A satellite antenna must stand clear of a robot's deck, level with a second antenna further back. This part holds it up and leads its cable inside. Heights are from the deck's upper face.

- Deck: 2 mm aluminium sheet, 5052-H32, with a 16.5 mm hole. A 25 mm square tube is stitch welded under it, across the robot, its middle 34 mm behind the hole's. An M16 × 1.5 nut, 8 mm high, is available below the sheet.
- Antenna: 260 g, underside at 182 mm, with a 5/8-11 UNC socket 18 mm deep in a base 40 mm across.
- A 3 mm antenna lead runs from the socket down through the deck, out of sight and out of the rain.
- People will knock it: allow 100 N sideways, 20 mm above the antenna's underside.
- Sun, rain and road salt.
- 100 a year.

One turned piece with a thread at each end does the whole job, so the post has no joint of its own to loosen or leak. Its foot is bedded in sealant, which keeps rain out of the deck's hole. It is 6061 bar with an 8 mm bore for the lead, powder coated.

The shaft is 24 mm across. At the bottom a 34 mm foot spreads the clamping force on the thin deck, and an M16 × 1.5 neck, 14 mm long, passes the sheet and takes the nut. At the top the antenna seats on the shaft's shoulder at 182 mm. The UNC thread above it reaches 16 mm into the 18 mm socket, so it can't bottom first.

The post's weakest place under a knock is the 13.8 mm thread relief below the foot. Even without help from the foot it sees 100 N × 205 mm / 229 mm³ = 90 MPa, about a third of the alloy's yield.

The deck is weaker than the post. At the foot's edge, bare sheet would see 100 N × 202 mm / (2π × 17 mm) = 189 N mm per mm of width, and 6 × 189 / 2² = 280 MPa, above its yield of about 190 MPa. The tube beside the hole doesn't save it: its near side is 34 − 12.5 = 21.5 mm from the hole's middle, so bare sheet still carries the foot, and the tube's welds soften that sheet. As drawn, the deck misses the 100 N knock.

The tube must move under the hole and be drilled through, with the nut below it, and the post's neck must grow from 14 to 39 mm. Spread along the tube's 480 mm, the knock then gives the sheet about 20 200 N mm / 480 mm = 42 N mm per mm, and 6 × 42 / 2² = 63 MPa, below even the 90 MPa or so at which softened sheet yields. Pull the first post with 100 N, forward and sideways, and stiffen the deck further if it stays bent.

The model, in build123d:

```python
"""Front post."""

from build123d import *

DECK_Z = 616
ANTENNA_Z, POST_D, POST_FOOT = 798, 24, 34


def half_section(*corners):
    """Half the section of a round piece, from corners (radius, z) or (radius, z, chamfer)."""
    points = []
    for k, corner in enumerate(corners):
        here = Vector(*corner[:2])
        if len(corner) == 2:
            points.append(here)
            continue
        for other in (corners[k - 1], corners[(k + 1) % len(corners)]):
            points.append(here + (Vector(*other[:2]) - here).normalized() * corner[2])
    return Plane.XZ * Face(Wire.make_polygon(points))


height = ANTENNA_Z - DECK_Z

with BuildPart() as post:
    revolve(half_section(
        (4, -14), (8, -14, 1.2), (8, -3), (6.9, -3), (6.9, 0), (POST_FOOT / 2, 0), (POST_FOOT / 2, 6, 2), (POST_D / 2, 6, 2),
        (POST_D / 2, height, 0.5), (6.4, height), (6.4, height + 4), (7.94, height + 4), (7.94, height + 16, 1.6), (4, height + 16)), Axis.Z)

result = post.part
```
